The push rod of a linear actuator slides out of its tube and carries the thrust from a drive nut to an eye piece.

- Rear: the nut's M18 x 1 spigot, 12 mm long, with a flat shoulder, the datum.
- Front: the eye piece's M18 x 1 stud, 11 mm long; its shoulder sits 134 mm ahead of the datum.
- Outside: a bronze bush of 22.1 mm bore guides the rod over 100 mm of stroke. An O-ring of 2.5 mm cord lies in the bush, in a groove 26.2 mm across its floor. Bush and seal are pushed on from the front before the eye piece is fitted.
- Inside: a 16.7 mm guide on the lead screw's tip works between 13 and 122 mm from the datum.
- Thrust 4,000 N both ways, 7,200 N at overload.
- The exposed length meets splashes and returns through the seal.
- Quantity: 5,000 a year.

Drawn 304 tube already has the hollow that the lead screw needs, so the work is facing, threading both ends and polishing. Stainless steel keeps a smooth surface for the seal after splashes, with no plating to wear through.

The 22 mm outside leaves 0.1 mm of play in the bush and squeezes the O-ring from 2.5 to 2.1 mm, or 16%. The 17 mm bore clears the screw's guide by 0.15 mm a side, close enough to keep the screw centred.

Both threads are 13 mm deep, so the spigot and stud reach their shoulders before the thread runs out.

The front end tapers to 21.1 mm over 1.2 mm, so that the seal slides on without being cut. That leaves the front face as the smallest section in push: 7,200 / 78 mm² = 92 N/mm². Over the threads the tube has 126 mm², or 57 N/mm².

The part in CadQuery (millimetres):

```python
"""Push rod. Drawn tube, M18x1 in both ends. The seal slides on over its front cone before the rod end is fitted."""

import cadquery as cq

RETRACTED = 250
EYE_EDGE = 13
REAR_EYE_AT = -55
NUT_AT = 23
NUT_BODY_L = 16
ROD_D = 22
ROD_END_L = 35
ROD_BORE = 17
ROD_THREAD = 18
ROD_THREAD_L = 13
ROD_AT, ROD_END_AT = NUT_AT + NUT_BODY_L, REAR_EYE_AT + RETRACTED + EYE_EDGE - ROD_END_L
ROD_L = ROD_END_AT - ROD_AT


def half(*points, plane="XZ"):
    """A half section through (diameter, z) points, to be revolved."""
    return cq.Workplane(plane).polyline([(d / 2, z) for d, z in points]).close()


ROD_MOUTH = [(ROD_THREAD + 0.6, 0), (ROD_THREAD, 0.3), (ROD_THREAD, ROD_THREAD_L), (ROD_BORE, ROD_THREAD_L)]
ROD_LEAD_IN = [(ROD_D - 0.9, ROD_L), (ROD_D, ROD_L - 1.2)]

rod = half(
    *ROD_LEAD_IN, (ROD_D, 0), *ROD_MOUTH, *[(d, ROD_L - z) for d, z in reversed(ROD_MOUTH)]
).revolve(360, (0, 0, 0), (0, 1, 0))

result = rod
```
